Each shoulder of a toy robot wears a round stud on top, purely as ornament, and with two shoulders that makes 200,000 a year. It sits upright on the crest of a curved ABS cover; taking the crest as datum, the cover is flat for about 2.5 mm each way and has fallen 1.5 mm by some 6.5 mm out, and a low cone, 5 mm across its base and 0.9 mm high, rises at the centre to locate the stud. Children handle it, so it should have no edge to pick at.

An ornament that small fingers will try to lift should be low, round and closely fitted. I make it a plain dome, 9.4 mm across at the crest's height and 3.1 mm high above it, moulded in ABS so that it bonds with solvent cement.

Its underside copies the cover's curve with a 0.05 mm gap for the cement. The skirt therefore runs down to the cover all round; a flat underside would stand clear at the edge and offer a fingernail a start. A hollow in the middle fits over the cover's cone and centres the stud while the cement sets, so no jig is needed. The hollow also takes about 1 mm out of the thickest place. The stud is round but its underside is not, so it has to be turned to match the cover before it is pressed down.

The model, in build123d:

```python
"""Top stud."""

import functools
import math
from build123d import *

DRAFT = 1.0
CEMENT = 0.05  # bond line under cemented trim
COVER = [(-16, 38.2, 67.2, -15.1, 15.1, 12, 0, 0), (-12, 38.35, 67, -14.9, 14.9, 12, 1, 0), (-7, 38.6, 66.7, -14.6, 14.6, 11.8, 3, 0),
         (-2, 38.9, 66.2, -14.2, 14.2, 11.6, 7, 0), (4, 39.3, 64.6, -13, 13, 10.8, 24, 0), (9.5, 40.2, 60.4, -10.3, 10.3, 8.8, 42, 0),
         (13, 42.5, 55.3, -6.5, 6.5, 5.8, 62, 0), (14.5, 46, 51, -2.5, 2.5, 2.2, 85, 0)]
TOP_STUD, SIDE_STUD = (48.5, 14.5, 90), (64.3, 4.6, 28)  # x, z and slope of the axis
STUD_D, STUD_HIGH = 9.4, 3.1
STUD_PIP = (5, 1.1)


def slope(depth, angle=DRAFT):
    return abs(depth) * math.tan(math.radians(angle))


def moved_in(points, by):
    """The outline, anticlockwise, with every side moved inward."""
    corners = [Vector(*p) for p in points]
    if sum(a.cross(b).Z for a, b in zip(corners, corners[1:] + corners[:1])) < 0:
        corners.reverse()
    moved = []
    for before, here, after in zip(corners[-1:] + corners[:-1], corners, corners[1:] + corners[:1]):
        a, b = (Vector(0, 0, 1).cross(way).normalized() for way in (here - before, after - here))
        point = here + (a + b) * (by / (1 + a.dot(b)))
        moved.append((point.X, point.Y))
    return moved


def turned(plane, profile):
    """A profile of (radius, height), closed on the axis and revolved about the plane's normal."""
    points = [(0, profile[0][1])] * bool(profile[0][0]) + list(profile) + [(0, profile[-1][1])] * bool(profile[-1][0])
    section = Face(Wire.make_polygon([plane.from_local_coords((r, 0, h)) for r, h in points]))
    return Solid.revolve(section, 360, Axis(plane.origin, plane.z_dir))


def rod(plane, diameter, start, end, taper=0.0):
    """A round of that diameter at start, narrowing toward end by taper."""
    return turned(plane, [(diameter / 2, start), (diameter / 2 - math.copysign(slope(end - start, taper), taper), end)])


def dome(plane, diameter, start, high):
    """A spherical cap."""
    radius = (diameter**2 / 4 + high**2) / (2 * high)
    return Solid.make_sphere(radius, plane.offset(start + high - radius), math.degrees(math.asin(1 - high / radius)), 90)


def skin(plane, rows, inset=0.0):
    """A smooth body through rows of rounded outlines; with inset, the room inside it."""
    sections = []
    for height, u0, u1, v0, v1, corner, lean, narrow in rows:
        side, down = inset * math.cos(math.radians(lean)), inset * math.sin(math.radians(lean))
        outline = Wire.make_polygon([(*p, height - down) for p in moved_in([(u0 + narrow, v0), (u1 - narrow, v0), (u1, v1), (u0, v1)], side)])
        sections.append(plane * outline.fillet_2d(corner - side, outline.vertices()))
    return Solid.make_loft(sections)


STUD_PLANES = [Plane((x, 0, z), (0, 1, 0), (math.cos(math.radians(a)), 0, math.sin(math.radians(a)))) for x, z, a in (TOP_STUD, SIDE_STUD)]


def pip(plane, grow=0.0):
    """A low cone that centres a stud."""
    (wide, high), sunk = STUD_PIP, 0.8
    return turned(plane.offset(grow), [(wide / 2 * (1 + sunk / high), -sunk), (0.4, high * (1 - 0.8 / wide))])


@functools.cache
def cover_body(inset=0.0):
    with BuildPart() as part:
        add(skin(Plane.XY, COVER, inset))
        if inset <= 0:
            add([pip(plane, -inset) for plane in STUD_PLANES])
    return part.part


def stud_seat(plane, inset=-CEMENT):
    """The cover as it lies under a stud, in the stud's own frame."""
    return plane.location.inverse() * cover_body(inset)


plane = STUD_PLANES[0]

with BuildPart() as part:
    add([dome(Plane.XY, STUD_D, 0, STUD_HIGH), rod(Plane.XY, STUD_D, 0, -3, -8)])
    add(stud_seat(plane), mode=Mode.SUBTRACT)

result = part.part
```
